- Holds the two bushes in which the stem of a mower's front caster turns and drops.
- Datum: stem axis, z = 0 at the seat of the lower bush's flange, z up.
- Stem: 7.8 mm, must turn freely and fall 4 mm by its own weight. Its clip needs the upper bush's flange seated at z = 29.
- Bushes: acetal, 10 mm outside, 8.04 bore, 6.5 mm long under a flange 15 mm across.
- Chassis: a tower from z = 3.5 upward, bore 15.9 at its mouth, narrowing 0.5° a side. Cored screw bosses at x ±36, for 3.5 mm screws, end at z = 3.5.
- Load: 16 N upward; 40 N sideways at the wheel's axle, z = −48.
- Wet grass and dirt. 20,000 a year.

Glass-filled nylon keeps the bushes in line under the sideways push, and moulding gives flange and barrel in one shot.

The bush centres are 22.5 mm apart. With 40 N at 51.25 mm below the lower one, the upper bush takes 40 × 51.25 / 22.5 = 91 N and the lower 131 N. On 8 × 6.5 mm that is 2.5 N/mm², light for acetal.

The seats are 9.95 mm. Pressed in, the bushes close to about 8.0 and leave the stem 0.2 mm, so it still drops. Between them the bore is 9 mm at its middle, where two mould pins meet, and widens toward both ends.

The barrel starts at 15.7 mm and tapers with the tower, so the tower helps the screws against tilting once 0.1 mm of play a side is taken up. A flange of 84 × 18 × 3.5 mm reaches the two bosses.

The part in build123d (millimetres):

```python
"""Caster holder. It carries the stem's bushes, and goes up into the chassis's tower with the whole caster. The brief's z = 0 is z = 76 here."""

import math
from build123d import *

DRAFT = 0.6  # degrees a side, where waisted() is given no other
CLEAR = 3.9


def sides(*points):
    return [(s * x, y) for x, y in points for s in (1, -1)]


BUSH_Z = (76, 105)
BUSH_L = 7
BUSH_SEAT = 9.95  # it closes the bushes to 8.0, which leaves the stem 0.2 to drop by its own weight
HOLDER_T = 3.5
HOLDER_SCREWS = sides((36, 0))
TOWER_BORE = 15.9


def tan(degrees):
    return math.tan(math.radians(degrees))


def oblong(w, h, r, x=0, y=0):
    return [(x + a * w / 2, y + b * h / 2, r) for a, b in ((1, -1), (1, 1), (-1, 1), (-1, -1))]


def trios(items):
    return zip([items[-1], *items[:-1]], items, [*items[1:], items[0]])


def outline(corners, inset=0.0, z=0.0, plane=Plane.XY):
    """A wire of lines and arcs, set in by inset."""
    corners = [b for a, b, c in trios(corners) if abs((b[0] - a[0]) * (c[1] - b[1]) - (b[1] - a[1]) * (c[0] - b[0])) > 1e-6]
    turn = math.copysign(1, sum(b[0] * c[1] - c[0] * b[1] for _, b, c in trios(corners)))
    bends = []
    for a, b, c in trios(corners):
        at = Vector(b[0], b[1], z)
        u, v = (Vector(a[0], a[1], z) - at).normalized(), (Vector(c[0], c[1], z) - at).normalized()
        half, middle, convex = math.acos(u.dot(v)) / 2, (u + v).normalized(), -turn * math.copysign(1, u.cross(v).Z)
        at += middle * (convex * inset / math.sin(half))
        r = b[2] and max(b[2] - convex * inset, 0.4)
        bends.append([at + u * (r / math.tan(half)), at + middle * (r / math.sin(half) - r), at + v * (r / math.tan(half))])
    edges = []
    for _, bend, following in trios([[plane.from_local_coords(p) for p in bend] for bend in bends]):
        if (bend[0] - bend[2]).length > 1e-6:
            edges.append(Edge.make_three_point_arc(*bend))
        edges.append(Edge.make_line(bend[2], following[0]))
    return Wire(edges)


def stack(corners, *levels, plane=Plane.XY):
    """An outline carried through levels (z, inset)."""
    return Solid.make_loft([outline(corners, inset, z, plane) for z, inset in levels], ruled=True)


def drafted(corners, z0, z1, draft=1.0, inset=0.0, plane=Plane.XY):
    """An outline that narrows from z0 to z1 by the draft."""
    return stack(corners, (z0, inset), (z1, inset + abs(z1 - z0) * tan(draft)), plane=plane)


def rod(d, z0, z1, x=0.0, y=0.0, draft=0.0):
    """A round of diameter d at z0 that narrows toward z1 by the draft."""
    plane, h = Plane((x, y, z0), x_dir=(1, 0, 0), z_dir=(0, 0, z1 - z0)), abs(z1 - z0)
    return Solid.make_cone(d / 2, d / 2 - h * tan(draft), h, plane) if draft else Solid.make_cylinder(d / 2, h, plane)


def holes(points, d, z0, z1, draft=0.0):
    return [rod(d, z0, z1, x, y, draft) for x, y in points]


def waisted(d, z0, z1, x=0.0, y=0.0, draft=DRAFT):
    """A bore of diameter d in its middle, where two pins meet."""
    return rod(d, (z0 + z1) / 2, z0, x, y, -draft) + rod(d, (z0 + z1) / 2, z1, x, y, -draft)


low, high = BUSH_Z
with BuildPart() as holder:
    add([drafted(oblong(2 * HOLDER_SCREWS[0][0] + 12, 18, 8), low, low + HOLDER_T, 1), rod(TOWER_BORE - 0.2, low + HOLDER_T, high, draft=0.5)])
    add([rod(BUSH_SEAT, low, low + BUSH_L), rod(BUSH_SEAT, high - BUSH_L, high), waisted(9, low + BUSH_L, high - BUSH_L, draft=3)], mode=Mode.SUBTRACT)
    add(holes(HOLDER_SCREWS, CLEAR, low, low + HOLDER_T), mode=Mode.SUBTRACT)

result = holder.part
```
